High on the side of a mast hangs a lift gearmotor, and this part keeps hands and dust off it; 300 a year are needed. With the output shaft and the mast's side face as datums, the gearbox is 100 mm wide, 112 mm high and 78 mm deep, centred on the shaft. Its motor is 76 mm across, with its axis 40 mm ahead and 42 mm out, and hangs to 270 mm below. A separate cap closes the top, 70 mm above the shaft. Two M5 nuts, 85 and 220 mm below the shaft, sit 66 mm behind it and 23 mm out, on a face turned 7.7°. Carriage rollers pass 98 mm behind the shaft, and a film roll reaches 307 mm out. The part bears only its own weight and knocks, indoors.

This is a deep, light shell at a low volume, so I vacuum-form it from ABS over a male tool and trim it. An injection tool would not pay back at 300 a year.

The wall is 3 mm. The shell is open toward the mast and at the top, where the cap meets it. To leave its tool it needs draft: both side walls close in at 7.7° from the mast outward, which also matches the fixing face, and the floor rises at 10°. Near the mast it is 194 mm wide, and it stands out 217 mm, well inside the film roll's reach. A 75 mm radius joins floor and front, and 11 mm edges keep the sheet from thinning at corners. Its floor passes about 18 mm under the motor. Two 5.5 mm holes in the rear wall take the screws.

The part in CadQuery (millimetres):

```python
"""Motor cover. The output shaft is at x = 70, z = 2225 and the mast's side face at y = -113; -x is ahead, -y is out and z is up."""

import math
import cadquery as cq

CLEAR = {3: 3.4, 4: 4.5, 5: 5.5, 6: 6.6, 8: 9, 10: 11, 12: 13.5}  # ISO 273 medium clearance holes
SHELL_WALL, HEAD_MID_X, HEAD_SEAM_Z = 3, 45, 2295
BULGE_PLAN = [(97, -115), (78, -255, 120), (47, -345)]
BULGE_SIDE = [(-100, 1918), (-346, 1962, 75), (-262, 2320)]
BULGE_SCREW_Z = (2005, 2140)

BULGE_TURN = math.atan2(BULGE_PLAN[0][0] - BULGE_PLAN[1][0], BULGE_PLAN[0][1] - BULGE_PLAN[1][1])
BULGE_BACK = cq.Plane(
    origin=(HEAD_MID_X + BULGE_PLAN[0][0], BULGE_PLAN[0][1], 0),
    xDir=(math.sin(BULGE_TURN), math.cos(BULGE_TURN), 0),
    normal=(math.cos(BULGE_TURN), -math.sin(BULGE_TURN), 0),
)


def bulge_body(wall):
    (u, v), *rest = BULGE_PLAN
    half = [(u + 20 * math.sin(BULGE_TURN), v + 20 * math.cos(BULGE_TURN)), *(p[:2] for p in rest)]
    plan = (
        cq.Workplane("XY", origin=(HEAD_MID_X, 0, 1900))
        .polyline(half + [(-x, y) for x, y in half[::-1]])
        .close()
    )
    side = (
        cq.Workplane("YZ")
        .polyline([p[:2] for p in BULGE_SIDE] + [(BULGE_SIDE[0][0], BULGE_SIDE[-1][1])])
        .close()
    )
    if wall:
        plan, side = plan.offset2D(-wall), side.offset2D(-wall)
    plan = plan.extrude(415).edges("|Z").edges(">>Y[1]").fillet(BULGE_PLAN[1][2] - wall)
    side = side.extrude(200, both=True).edges("|X").edges("<Y").fillet(BULGE_SIDE[1][2] - wall)
    return (
        plan.intersect(side)
        .edges()
        .filter(
            lambda e: abs(e.Center().x - HEAD_MID_X) > 30
            and e.Center().y < -105
            and e.Center().z < 2314
            and e.BoundingBox().ylen > 0.5
        )
        .fillet(11 - wall)
    )


trim = cq.Workplane("XY", origin=(-100, -400, 1900)).box(
    300, BULGE_PLAN[0][1] - 0.3 + 400, HEAD_SEAM_Z - 0.5 - 1900, centered=False
)
screw_holes = (
    cq.Workplane(BULGE_BACK)
    .pushPoints([(-22, z) for z in BULGE_SCREW_Z])
    .circle(CLEAR[5] / 2)
    .extrude(-5)
)

cover = bulge_body(0).cut(bulge_body(SHELL_WALL)).intersect(trim).cut(screw_holes)

result = cover
```
